We need 150 floor plates a year for a spraying drone's body, each tying together six arm hinges 60° apart, where opposite hinges pull with up to 3.4 kN in the plate's plane. From the centre, with x along a side arm and y to the nose, each hinge has M3 threads at radii 180, 206 and 232 mm, 16 mm either side of its arm, and a 22 mm wide tongue that swings down through the floor from radius 224 mm outwards. M3 posts stand midway between arms at radii 127 and 203 mm, at (±34, ±34) and at (-60, 0 and 60, -160); 2 mm walls at radius 210 mm have 20 mm tabs 50 mm either side of their middle; leg sockets at (±150, ±150) have three M3 threads, 22 mm inward and 6 mm inward by ±19 mm across; 8 mm hoses, running parallel to the rear side edges at 60° to x, are tied below at (±191, -70) and (±206, -44), and a 12 mm grommet sits at (20, 182).

Everything here is a hole or an edge in one plane, so the plate is laser-cut from 2 mm 7075-T6 and anodised, with no tooling.

Six screws share each hinge's 3.4 kN, about 570 N apiece. On a 3 mm screw in 2 mm sheet that is 95 MPa of bearing, well inside what 7075 takes. The outline is a hexagon with an ear at each arm, reaching 238 mm so that the outermost screws keep 6 mm to the edge.

Each tongue gets an open notch 23.4 mm wide, 0.7 mm clear on both sides. It can't be much wider: 2.6 mm of metal is left between the notch and the nearest screw holes.

Screw holes are 3.4 mm. The wall slots are 22.3 × 2.3 mm, so the tabs drop in by hand. Pairs of short slots let a cable tie pass up and over the sheet, holding each hose against the underside without a bracket.

CAD program (build123d, mm):

```python
"""Bottom plate."""

import math
from build123d import *

CLEAR = {3: 3.4, 4: 4.5, 5: 5.5}
SHEET = 2
FRAME_CORNER = [(218, 56), (228, 50), (238, 26)]  # half a corner of the plate: along the arm, across it
WALL_R = 210
TAB_AT = 50
TAB_L = 20
TAB_SLOT = 2.3
HATCH_POST_R = 127
EDGE_POST_R = 203
DECK_TIE_R, DECK_TIES = 200, (35, 65)  # the side arms' hoses are tied under the deck, along its rear edges
GROMMET_HOLE = 12
DECK_GROMMET = (20, 182)
ARMS = {"right": 0, "front right": 60, "front left": 120, "left": 180, "rear left": 240, "rear right": 300}
PIVOT_R = 250
HINGE_W = 38
CHEEK_T = 6
CHEEK_SCREWS = (-18, -44, -70)
INDEX_R = 28
INDEX_W = 22
DECK_NOTCH_W = INDEX_W + 1.4
LEG_AT = 150
LEG_SCREWS = [(6, -19), (22, 0), (6, 19)]
HOSE_D = 8
TIE_W = 3.6
BULLETS_Y = -160
STRIP_POSTS = [(x, BULLETS_Y) for x in (-60, 0, 60)]
BOARD_SCREWS = [(x, y) for x in (-34, 34) for y in (-34, 34)]
DOWN = (Align.CENTER, Align.CENTER, Align.MAX)


def turned(point, angle):
    c, s = math.cos(math.radians(angle)), math.sin(math.radians(angle))
    return (point[0] * c - point[1] * s, point[0] * s + point[1] * c)


def ring_of(radius, count, start=0):
    return [turned((radius, 0), start + 360 * k / count) for k in range(count)]


def bore(d, depth):
    Cylinder(d / 2, depth, align=DOWN, mode=Mode.SUBTRACT)


LEGS = [(LEG_AT, LEG_AT, 225), (-LEG_AT, LEG_AT, 315), (-LEG_AT, -LEG_AT, 45), (LEG_AT, -LEG_AT, 135)]  # and the way each socket's flange points
CHEEK_Y = (HINGE_W - CHEEK_T) / 2
CHEEK_HOLES = [turned((PIVOT_R + x, y), angle) for angle in ARMS.values() for y in (-CHEEK_Y, CHEEK_Y) for x in CHEEK_SCREWS]
HATCH_POSTS, EDGE_POSTS = ring_of(HATCH_POST_R, 6, 30), ring_of(EDGE_POST_R, 6, 30)
LEG_HOLES = [(x + u, y + v) for x, y, angle in LEGS for u, v in (turned(hole, angle) for hole in LEG_SCREWS)]
DECK_TIE_PLACES = {k: [Rot(0, 0, k * 60 - 90) * Pos(DECK_TIE_R, k * along) for along in DECK_TIES] for k in (-1, 1)}  # left and right; the hose runs along y


def deck_outline():
    """The hexagon with its hinge ears, the screw holes for the hinges and for the posts between the arms, and the walls' slots."""
    corner = [(r, -w) for r, w in FRAME_CORNER] + FRAME_CORNER[::-1]
    with BuildSketch() as deck:
        Polygon(*[turned(point, angle) for angle in ARMS.values() for point in corner], align=None)
        fillet(deck.vertices(), 4)
        with Locations(*CHEEK_HOLES, *HATCH_POSTS, *EDGE_POSTS):
            Circle(CLEAR[3] / 2, mode=Mode.SUBTRACT)
        with PolarLocations(WALL_R, 6, 30):
            with Locations((0, -TAB_AT), (0, TAB_AT)):
                SlotCenterToCenter(TAB_L, TAB_SLOT, rotation=90, mode=Mode.SUBTRACT)
    return deck.sketch


with BuildPart() as plate:
    extrude(deck_outline(), SHEET)
    with Locations(*[(x, y, SHEET) for x, y in LEG_HOLES + BOARD_SCREWS + STRIP_POSTS]):
        bore(CLEAR[3], SHEET)
    with BuildSketch():
        with Locations(*DECK_TIE_PLACES[-1], *DECK_TIE_PLACES[1]):
            with GridLocations(HOSE_D + TAB_SLOT, 1, 2, 1):
                SlotCenterToCenter(TIE_W, TAB_SLOT, rotation=90)
    extrude(amount=SHEET, mode=Mode.SUBTRACT)
    with BuildSketch():
        with PolarLocations(PIVOT_R, len(ARMS)):
            RectangleRounded(2 * INDEX_R, DECK_NOTCH_W, 1.5)  # for the hinges' tongues
    extrude(amount=SHEET, mode=Mode.SUBTRACT)
    with Locations((*DECK_GROMMET, SHEET)):
        bore(GROMMET_HOLE, SHEET)

result = plate.part
```
